- Job: cross rail of a conveyor frame. It carries a scanner on a plate that is clamped anywhere along its front face.
- Frame: posts 430 mm apart. Two M8 screws enter each end, 13.5 mm behind the front face and 14.4 mm above and below the centre line.
- Profile standard: 40 mm high, 20 mm deep, slot 8 in the middle of the front face.
- T-nuts: 16 mm long and 13.5 mm wide. Their shoulders bear 4.5 mm behind the front face and their round backs reach 5.5 mm further. They must roll in from the front.
- Each of two nuts pulls forwards with 3,000 N.
- Weight and knocks: 26 N downwards at mid-span.
- Indoors, 0 to 45 °C, sometimes wet.
- 4,000 a year.

A constant section with a slot along its whole length calls for an extrusion: aluminium 6063-T6, sawn to 430 mm. Left bare, it stands the wet.

The nuts set the lips. Each lip takes 1,500 N about 4.2 mm from its root. Counting only the nut's 16 mm of length, a 4.5 mm lip sees 6,300/(16 × 4.5²/6) = 117 MPa, below the alloy's yield of about 170 MPa. The chamber behind is 20 mm wide and ends 12.25 mm from the face; a seated nut reaches 10 mm, which leaves room to roll it in.

Hollows beside and behind the slot save metal and keep most walls near 2.2 mm. Those beside the lips bend too and need a pull test. Two 6.8 mm bores run the full length, ready for tapping M8.

Bending is slight. The top and bottom skins alone give 31,000 mm⁴, so 26 N at mid-span bends the rail by 0.02 mm.

CAD program (OpenSCAD, mm):

```openscad
// Rail.

$fn = 96;

RAIL_W = 40;
RAIL_T = 20;
RAIL_ENDS = [-150, 280];
RAIL_CORNER = 3;
// T-slot profile 40 x 20, slot 8
RAIL_SLOT = 8;
RAIL_LIP = 4.5;
RAIL_CHAMBER = 20;
RAIL_DEPTH = 12.25;
RAIL_WALL = 2.2;
// core bores for M8 end fasteners
RAIL_BORE = 6.8;
RAIL_BORES = [[13.5, -14.4], [13.5, 14.4]];

length = RAIL_ENDS[1] - RAIL_ENDS[0];
hollow = (RAIL_W - RAIL_CHAMBER) / 2 - 2 * RAIL_WALL;
eps = 0.01;

// Extrudes a YZ profile over the rail's length.
module along_rail() {
    translate([RAIL_ENDS[0], 0, 0])
        rotate([90, 0, 90])
            linear_extrude(height = length)
                children();
}

// The half outline and its mirror image.
module symmetric_outline(half) {
    polygon(concat(
        [for (p = half) [p[0], -p[1]]],
        [for (i = [len(half) - 1 : -1 : 0]) half[i]]
    ));
}

// Rounds outer corners, then inner ones.
module fillet(r) {
    offset(r = -r) offset(delta = r)
        offset(r = r) offset(delta = -r)
            children();
}

module rounded_rect(size, r) {
    offset(r = r)
        square([size[0] - 2 * r, size[1] - 2 * r], center = true);
}

module slot() {
    symmetric_outline([
        [-eps, RAIL_SLOT / 2],
        [RAIL_LIP, RAIL_SLOT / 2],
        [RAIL_LIP, RAIL_CHAMBER / 2],
        [RAIL_LIP + 2.5, RAIL_CHAMBER / 2],
        [RAIL_DEPTH, 4.75]
    ]);
}

// The slotted face lies on the XZ plane
module rail() {
    fillet(0.8)
        difference() {
            translate([RAIL_T / 2, 0])
                rounded_rect([RAIL_T, RAIL_W], RAIL_CORNER);
            slot();
        }
}

// Hollows round the slot, and the core bores
module core() {
    fillet(0.8)
        symmetric_outline([
            [RAIL_DEPTH + RAIL_WALL, 5.7],
            [11.8, 8.4],
            [RAIL_T - RAIL_WALL, 9.4]
        ]);
}

module hollows() {
    for (way = [-1, 1])
        translate([RAIL_WALL + hollow / 2, way * (RAIL_W + RAIL_CHAMBER) / 4])
            rounded_rect([hollow, hollow], 1);
}

module bores() {
    for (p = RAIL_BORES)
        translate(p)
            circle(d = RAIL_BORE);
}

along_rail()
    difference() {
        rail();
        core();
        hollows();
        bores();
    }
```
